This part closes the dry end of a servo motor and carries its rear bearing and holding brake. Measure from the seam, plus toward the front.

- Front housing: bore 131 H6, 9 deep; four M6 threads on a 152 circle at 60, 120, 240 and 300°; six-sided body, 144 across flats. The seam must be tight.
- Bearing: in a steel ring 58.1 outside, from -2.4 to +15.
- Brake: 100 across, from -6 back to -52, with a 40 pilot 2.5 long and three M5 on an 88 circle from 45°.
- Winding: reaches back to +5 between radii 41 and 58. Its 8 mm lead passes at radius 54.7, 120°.
- Behind: a 124 cover, 6 thick and hollowed by 3 over the brake's bolts, four M4 on a 113 circle from 45°; a connection box with gasket and four M5 at 44 x 132.
- Earth: the motor runs on 400 V, so its earth wires end in a ring terminal, held on bare metal at -10 by an M4 screw from behind, at radius 55.3, 80°.

Loads: 1.2 kN at the bearing, 18 N m from the brake, at 130 °C. 1,500 a year.

A deep cup with a wall across it suits a casting. At 1,500 a year a gravity die pays, so it is A356 with 1° of draft on the long walls and turned seats.

The spigot is 130.99 mm and 8 long, with a groove for a 2 mm O-ring. Spigot and bearing seat both open to the front, so one chucking can turn them true to each other. The seat is 58 H6, which grips the steel ring by at least 0.081 mm. That lasts 0.081 / (58 × 10.4e-6) = 134 K, to 154 °C.

The wall is 8 mm thick, from +2 to -6. It clears the winding by 3 mm, and the brake's M5 threads go right through it. A curved window lets the leads pass.

Four corner notches leave lugs 7 mm thick, so short M6 screws reach the seam. The blocks between them, about 60 wide, carry the box's threads to the back face at -57. The cover sinks 6 mm into that face.

The model, in CadQuery:

```python
"""Rear housing."""

import math
import cadquery as cq

DRAFT = 1  # degrees, on long cast walls
STOCK = 1.5  # on the machined faces of the two housings
LEAD_IN = 0.5
REGISTER_PLAY = 0.01  # comes off the spigot
CLEARANCE = {3: 3.4, 4: 4.5, 5: 5.5, 6: 6.6}
PITCH = {3: 0.5, 4: 0.7, 5: 0.8, 6: 1.0}
CORD_GROOVE_DEPTH = 1.55
CORD_GROOVE_W = 2.8
FLANGE_SIDE = 168
BODY_R = 72  # half the hexagon's width over its flats, at the seam
BODY_CORNER_R = 6
SPIGOT_D, SPIGOT_L = 131, 8
CASE_SCREW_CIRCLE = 152
CASE_SCREW_ANGLES = (60, 120, 240, 300)
REAR_L = 57
REAR_STEP = 0.3  # it stands this much proud of the main housing
LUG_T = 7
BLOCK_HALF_W, NOTCH_FLOOR = 29.8, 56.6  # at the back
NOTCH_DRAFT, NOTCH_R = 1.5, 3
EDGE_R = 1
SCREW_SEAT_D, SCREW_SEAT_DEPTH = 11, 1.1
WALL_FRONT, WALL_BACK = 2, -6  # the wall that carries bearing and brake
BRAKE_PAD_R = 50.5
BEARING_BOSS_R = 34
CHAMBER_R = 60.5
OUTLET_ANGLE = 120  # the power lead runs back from the winding at this angle round the shaft
WINDOW_R, WINDOW_W, WINDOW_ANGLE = 54.7, 9, 6  # for the leads
COVER_D, COVER_SEAT_DEPTH = 124, 6
COVER_SCREW_CIRCLE, COVER_SCREW_L, BOSS_W = 113, 12, 9
COVER_SCREW_ANGLES = (45, 135, 225, 315)
EARTH_R = 55.3
EARTH_ANGLE = 80
EARTH_SEAT = -10
EARTH_SEAT_L = 6
EARTH_SEAT_W = 10
BOX_HOLES, BOX_THREAD_L = (44, 132), 10  # M5, for the robot's connection box
REAR_BEARING = (25, 52, 15, 33.6)
REAR_LINER_D = 58
WAVE_HIGH = 2.4
CORE_PILOT_D = 40
BRAKE_CIRCLE = 88  # of its bolts, its springs and the screws that hold it
CORE_SCREW_ANGLES = (45, 165, 285)
COVER_T = 6


def tan(degrees):
    return math.tan(math.radians(degrees))


def polar(r, degrees):
    return r * math.cos(math.radians(degrees)), r * math.sin(math.radians(degrees))


def on_circle(d, angles):
    return [polar(d / 2, a) for a in angles]


def level(z):
    return cq.Workplane("XY", origin=(0, 0, z))


def turned(*corners):
    """A solid of revolution from (radius, z) corners; a third number rounds the corner."""
    profile = cq.Sketch().polygon([c[:2] for c in (*corners, corners[0])])
    for u, v, radius in (c for c in corners if len(c) == 3):
        profile = profile.vertices(cq.NearestToPointSelector((u, v, 0))).fillet(radius).reset()
    return cq.Workplane("XZ").placeSketch(profile).revolve(360, (0, 0, 0), (0, 1, 0))


def thread_depths(size, engaged):
    """How deep a blind hole is tapped, and drilled at full diameter, for a screw that goes in so far."""
    return engaged + 2 * PITCH[size], engaged + 4 * PITCH[size]


def tapped_hole(size, engaged):
    """A blind tapped hole, up from z = 0, with its countersink and the drill's point."""
    tapped, drilled = thread_depths(size, engaged)
    r, core = size / 2, (size - PITCH[size]) / 2
    return turned((0, 0), (r + 0.2, 0), (r, 0.2), (r, tapped), (core, tapped), (core, drilled), (0, drilled + core / tan(70)))


def body_outline(r):
    """The hexagon of both housings; its side corners are rounded off by the inscribed circle."""
    corners = [polar(r / math.cos(math.radians(30)), a) for a in (0, 60, 120, 180, 240, 300, 0)]
    return (
        cq.Sketch()
        .polygon(corners)
        .vertices("<X or >X")
        .fillet(r)
        .reset()
        .vertices("<Y or >Y")
        .fillet(BODY_CORNER_R)
        .reset()
    )


def tongues(r, width, angles, z, run=10):
    """Round-nosed bosses or notches on radius r that run outward."""
    places = [cq.Location((*polar(r + run / 2, a), 0), (0, 0, 1), a) for a in angles]
    return level(z).pushPoints(places).slot2D(run + width, width)


def window_outline(width, z):
    """The curved slot for the leads, as a wire."""
    inner, outer = WINDOW_R - width / 2, WINDOW_R + width / 2
    start, end = OUTLET_ANGLE - WINDOW_ANGLE / 2, OUTLET_ANGLE + WINDOW_ANGLE / 2
    (x0, y0), (x1, y1) = polar(WINDOW_R, start), polar(WINDOW_R, end)
    dx0, dy0 = polar(width / 2, start - 90)
    dx1, dy1 = polar(width / 2, end + 90)
    return (
        level(z)
        .moveTo(*polar(outer, start))
        .threePointArc(polar(outer, OUTLET_ANGLE), polar(outer, end))
        .threePointArc((x1 + dx1, y1 + dy1), polar(inner, end))
        .threePointArc(polar(inner, OUTLET_ANGLE), polar(inner, start))
        .threePointArc((x0 + dx0, y0 + dy0), polar(outer, start))
        .close()
        .val()
    )


# the casting
back = -REAR_L - STOCK
floor = WALL_BACK + 0.5
spigot = SPIGOT_D / 2 + STOCK
bore = REAR_LINER_D / 2 - STOCK
lip = CORE_PILOT_D / 2 - STOCK
boss_top = REAR_BEARING[2] + STOCK
seat = COVER_SEAT_DEPTH - REAR_L - STOCK

room = turned(
    (0, back), (COVER_D / 2 - 0.8, back), (COVER_D / 2 - 1, seat), (CHAMBER_R, seat),
    (CHAMBER_R - (floor - seat) * tan(DRAFT), floor, 2),
    (BRAKE_PAD_R, floor), (BRAKE_PAD_R - 1, WALL_BACK - 1), (0, WALL_BACK - 1),
)
room = room.cut(
    tongues(COVER_SCREW_CIRCLE / 2, BOSS_W + 2 * (floor - seat) * tan(DRAFT), COVER_SCREW_ANGLES, floor)
    .extrude(seat - floor, taper=DRAFT)
)
room = room.cut(tongues(EARTH_R, BOSS_W, [EARTH_ANGLE], floor).extrude(EARTH_SEAT - 1 - floor, taper=DRAFT))
room = (
    room.edges()
    .filter(
        lambda e: e.geomType() != "LINE"
        and e.BoundingBox().zlen > 3
        and math.hypot(e.Center().x, e.Center().y) > CHAMBER_R - 1
    )
    .fillet(2.5)  # where the bosses meet the wall
)

casting = (
    level(STOCK)
    .placeSketch(body_outline(BODY_R + REAR_STEP + STOCK * tan(DRAFT)))
    .extrude(back - STOCK, taper=DRAFT)
)
# four notches for the case screws leave a block above and below
notches = (
    cq.Sketch()
    .rarray(2 * BLOCK_HALF_W + 50, 2 * NOTCH_FLOOR + 50, 2, 2)
    .rect(50, 50)
    .reset()
    .vertices()
    .fillet(NOTCH_R + 1.3)
    .reset()
)
casting = casting.cut(level(back).placeSketch(notches).extrude(-LUG_T - back, taper=NOTCH_DRAFT))
casting = (
    casting.edges()
    .filter(lambda e: 40 < e.Length() < 55 and e.Center().z > back + 1)
    .filter(lambda e: abs(e.Center().x) > 45)
    .fillet(EDGE_R)
)
# spigot and bearing boss
casting = casting.union(turned(
    (0, 0), (spigot + 3, 0), (spigot + 3, STOCK), (spigot + 0.2, STOCK, 1.5), (spigot, SPIGOT_L + STOCK),
    (CHAMBER_R, SPIGOT_L + STOCK), (CHAMBER_R - 0.4, WALL_FRONT, 1),
    (BEARING_BOSS_R + 0.7, WALL_FRONT, 3), (BEARING_BOSS_R, boss_top), (0, boss_top),
))
casting = casting.cut(turned(
    (0, boss_top), (bore, boss_top), (bore - 0.5, 1 - WAVE_HIGH, 1), (lip, 1 - WAVE_HIGH),
    (lip - 0.3, WALL_BACK - 1), (0, WALL_BACK - 1),
))
casting = casting.cut(room)
window = cq.Solid.makeLoft(
    [
        window_outline(WINDOW_W, WALL_FRONT),
        window_outline(WINDOW_W - 2 * (WALL_FRONT - WALL_BACK) * tan(2), WALL_BACK),
    ],
    True,
)
casting = casting.cut(cq.Workplane(obj=window))

REAR_SPIGOT = [(SPIGOT_D / 2 - 0.8, SPIGOT_L), ((SPIGOT_D - REGISTER_PLAY) / 2, SPIGOT_L - 0.8), ((SPIGOT_D - REGISTER_PLAY) / 2, 0)]
REAR_LINER_SEAT = [(REAR_LINER_D / 2 + LEAD_IN, REAR_BEARING[2]), (REAR_LINER_D / 2, REAR_BEARING[2] - 1), (REAR_LINER_D / 2, -WAVE_HIGH), (CORE_PILOT_D / 2, -WAVE_HIGH)]
COVER_SEAT = [(COVER_D / 2 + 0.6, -REAR_L), (COVER_D / 2, 1.5 - REAR_L), (COVER_D / 2, COVER_SEAT_DEPTH - REAR_L), (BRAKE_PAD_R, COVER_SEAT_DEPTH - REAR_L)]
SPIGOT_GROOVE = 3  # from the seam to the groove's near flank
COVER_ENGAGED = COVER_SCREW_L - COVER_T
BOX_POINTS = [(sx * BOX_HOLES[0] / 2, sy * BOX_HOLES[1] / 2, -REAR_L) for sx, sy in ((1, 1), (-1, 1), (-1, -1), (1, -1))]

# seam face, spigot with its O-ring groove, seat of the bearing's liner
housing = casting.cut(turned(
    (FLANGE_SIDE, 0), (FLANGE_SIDE, 20), (CHAMBER_R - 2, 20), (CHAMBER_R - 2, SPIGOT_L), *REAR_SPIGOT,
))
groove_r = SPIGOT_D / 2 - CORD_GROOVE_DEPTH
housing = housing.cut(turned(
    (groove_r, SPIGOT_GROOVE), ((SPIGOT_D + 1) / 2, SPIGOT_GROOVE),
    ((SPIGOT_D + 1) / 2, SPIGOT_GROOVE + CORD_GROOVE_W), (groove_r, SPIGOT_GROOVE + CORD_GROOVE_W),
))
housing = housing.cut(turned(
    (0, 20), (BEARING_BOSS_R + 2, 20), (BEARING_BOSS_R + 2, REAR_BEARING[2]), *REAR_LINER_SEAT,
    (CORE_PILOT_D / 2, WALL_BACK + LEAD_IN), (CORE_PILOT_D / 2 + LEAD_IN, WALL_BACK), (0, WALL_BACK),
))
# back face, cover seat and the brake's pad
housing = housing.cut(turned(
    (0, -REAR_L - 5), (FLANGE_SIDE, -REAR_L - 5), (FLANGE_SIDE, -REAR_L), *COVER_SEAT,
    (BRAKE_PAD_R, WALL_BACK), (0, WALL_BACK),
))

case_screws = on_circle(CASE_SCREW_CIRCLE, CASE_SCREW_ANGLES)
screw_seat = level(SCREW_SEAT_DEPTH - LUG_T)
housing = housing.cut(screw_seat.pushPoints(case_screws).circle(CLEARANCE[6] / 2).extrude(LUG_T))
housing = housing.cut(screw_seat.pushPoints(case_screws).circle(SCREW_SEAT_D / 2).extrude(-REAR_L, combine=False))

housing = housing.cut(
    level(WALL_BACK).pushPoints(on_circle(BRAKE_CIRCLE, CORE_SCREW_ANGLES)).circle(5 / 2).extrude(10)  # M5 through
)

cover_hole = tapped_hole(4, COVER_ENGAGED)
for x, y in on_circle(COVER_SCREW_CIRCLE, COVER_SCREW_ANGLES):
    housing = housing.cut(cover_hole.translate((x, y, COVER_SEAT_DEPTH - REAR_L)))

housing = housing.cut(
    level(EARTH_SEAT)  # bare seat for the earth lug
    .center(*polar(EARTH_R - 0.6, EARTH_ANGLE))
    .slot2D(EARTH_SEAT_L + EARTH_SEAT_W, EARTH_SEAT_W, EARTH_ANGLE + 90)
    .extrude(-3)
)
housing = housing.cut(
    level(EARTH_SEAT)
    .center(*polar(EARTH_R, EARTH_ANGLE))
    .circle(4 / 2)
    .extrude(WALL_FRONT - EARTH_SEAT)  # M4 through
)

box_hole = tapped_hole(5, BOX_THREAD_L)
for point in BOX_POINTS:
    housing = housing.cut(box_hole.translate(point))

result = housing
```
